Loaded charging trays travel in stacks of six, 11.4 kg each. Two of these pieces pass under every tray and offer a buckle on each side, so that an over-strap can tie the stack together.

Zero is the tray's underside, at mid-width. The groove across the bottom is 42 mm wide, with its roof at 12 mm; the rim of the tray below comes up to 9 mm. At the sides the grooves' floors are 353 mm from the middle, lean inward by 1° and are 58 mm wide. Each buckle has a 5 mm bar, 39 mm long, which should sit about 95 mm up. An anchor screw, 6 mm with a 12 mm head, enters the tray's side about 61 mm below the bar. If a stack tips, the lowest tray's four ends share the weight of five trays; allow double for jolts. It will get wet and muddy. 12,000 a year.

Five trays weigh 560 N, so each of four ends takes 140 N, or 280 N with jolts. Webbing follows the groove and folds flat, where a rigid bar would need hinges. I choose 38 mm for the 39 mm bar, and 1.5 mm thick. At the screw hole 31.4 x 1.5 mm remains, so the stress is only 6 MPa.

Lying against the groove's roof, the strap is 1.5 mm clear of the rim below. It turns up at each side, runs 81 mm to the buckle, passes round the bar and is sewn down over a 52 mm tail. The tail ends above the screw's head, which therefore clamps a single layer.

The cut length is about 1 m. A heated steel-rule die cuts and pierces it in one stroke and seals the ends and the 6.6 mm holes against fraying. The screws only keep the ends in place when the buckles hang open.

CAD program (FreeCAD, mm):

```python
"""Strap. Webbing that passes under the tray; each end is folded round a buckle's bar and sewn down.
Here z = 0 is the strap's underside, 10.5 mm above the tray's."""

import FreeCAD as App
import Part
from FreeCAD import Vector
from math import radians, tan

DRAFT = 1
TRAY_W = 716
FOAM_CLEAR = 6.6
STRAP_W = 38
STRAP_T = 1.5
STRAP_LEG = 81
STRAP_TAIL = 52
STRAP_FOLD = 185
STRAP_BEND = 2.5
GROOVE_DEPTH = 5
GROOVE_ROOF = 12
STRAP_SCREW = 61


def lean(height, draft=DRAFT):
    return abs(height) * tan(radians(draft))


STRAP_SPAN, STRAP_TURN = TRAY_W - 2 * (GROOVE_DEPTH + lean(GROOVE_ROOF) + STRAP_BEND), 90 + DRAFT
corner = Vector(STRAP_SPAN / 2, 0, STRAP_T + STRAP_BEND)
# top of the leg's inner face: x points out through the webbing, z along the leg
STRAP_END = (App.Placement(corner, App.Rotation(Vector(0, 1, 0), -DRAFT))
             * App.Placement(Vector(STRAP_BEND, 0, STRAP_LEG), App.Rotation()))
bar = STRAP_END.multVec(Vector(STRAP_T + STRAP_BEND, 0, 0))

end = Part.Face(Part.makePolygon([
    Vector(STRAP_SPAN / 2, -STRAP_W / 2, 0),
    Vector(STRAP_SPAN / 2, STRAP_W / 2, 0),
    Vector(STRAP_SPAN / 2, STRAP_W / 2, STRAP_T),
    Vector(STRAP_SPAN / 2, -STRAP_W / 2, STRAP_T),
    Vector(STRAP_SPAN / 2, -STRAP_W / 2, 0),
]))
direction = Vector(1, 0, 0)
pieces = [end.extrude(direction * (-STRAP_SPAN / 2))]
for centre, axis, angle, length in (
    (corner, Vector(0, -1, 0), STRAP_TURN, STRAP_LEG),
    (bar, Vector(0, 1, 0), STRAP_FOLD, STRAP_TAIL),
):
    pieces.append(end.revolve(centre, axis, angle))
    end = end.rotated(centre, axis, angle)
    direction = App.Rotation(axis, angle).multVec(direction)
    pieces.append(end.extrude(direction * length))
    end = end.translated(direction * length)
strap = pieces[0].multiFuse(pieces[1:]).removeSplitter()

hole = Part.makeCylinder(FOAM_CLEAR / 2, 3 * STRAP_T, Vector(-1.5 * STRAP_T, 0, -STRAP_SCREW), Vector(1, 0, 0))
strap = strap.cut(hole.transformed(STRAP_END.toMatrix()))
strap = strap.fuse(strap.mirror(Vector(0, 0, 0), Vector(1, 0, 0))).removeSplitter()

result = strap
Part.show(result)
```
